Each folding arm of a spraying drone is clamped by an M4 stud that swings into place. This pin is the stud's pivot.

- It turns in a reamed 8 mm bore through a lug 23 mm high. Datum: the middle of that bore.
- A slot 7.2 mm high at mid-height leaves the stud room to swing 20°. The stud's shank, a hexagon 6 mm across flats, reaches into it.
- The stud, M4 × 0.7, screws into the pin at the datum, square to its axis. Turning the stud sets the clamping force.
- That setting must stay put in vibration, and it must be reachable from one end of the bore. An M4 × 8 set screw is available.
- The stud pulls with 1.7 kN when the arm is clamped, and with 2.3 kN for a moment at each closing, as the cam that tightens it passes its crest.
- Nothing may stand out of the lug.
- Spray liquid reaches it. 1,600 a year.

A thread right across an 8 mm pin removes half its width just where the bending is greatest. As the cam passes its crest, each half of the lug carries 1,150 N. If that acts midway along the pin's seat in each half, 7.2 mm from the centre, the moment is 8.3 N m. The two remaining slivers have only about 14 mm³ of section modulus, which means some 590 MPa. Hence 42CrMo4, hardened, which yields at about 900 MPa.

The pin is turned 7.95 mm in diameter, so it turns freely in the reamed bore. It is 21.5 mm long, with 0.4 mm chamfers. Only the stud holds the pin endways, and its hexagon has up to 0.6 mm of play each way in the slot, so a pin as long as the lug is high could stand out by as much. This one is 0.75 mm shorter at each end and stays inside; the set screw ends 10 mm from the centre and still fits within it.

A second M4 thread runs down the axis from one end and breaks into the cross thread. The set screw goes in there and jams the stud, and it disappears inside the pin. Both threads are cut in a jig before hardening; then the outside is ground and nickel-plated against the spray.

The part in CadQuery (millimetres):

```python
"""Stud pin."""

import cadquery as cq

PIN_D = 8
LUG_H = 23
PIN_PLAY = 0.05
length = LUG_H - 1.5  # the stud lets it slide 0.6 each way, and it stays inside the lug

pin = (
    cq.Workplane("XY")
    .circle((PIN_D - PIN_PLAY) / 2)
    .extrude(length / 2, both=True)
    .edges("%CIRCLE")
    .chamfer(0.4)
)

# tapped M4, across the pin and down from its top
cross_hole = cq.Workplane("YZ").circle(4 / 2).extrude(PIN_D / 2, both=True)
top_hole = cq.Workplane("XY", origin=(0, 0, LUG_H / 2)).circle(4 / 2).extrude(-(LUG_H / 2 - 1))

result = pin.cut(cross_hole).cut(top_hole)
```
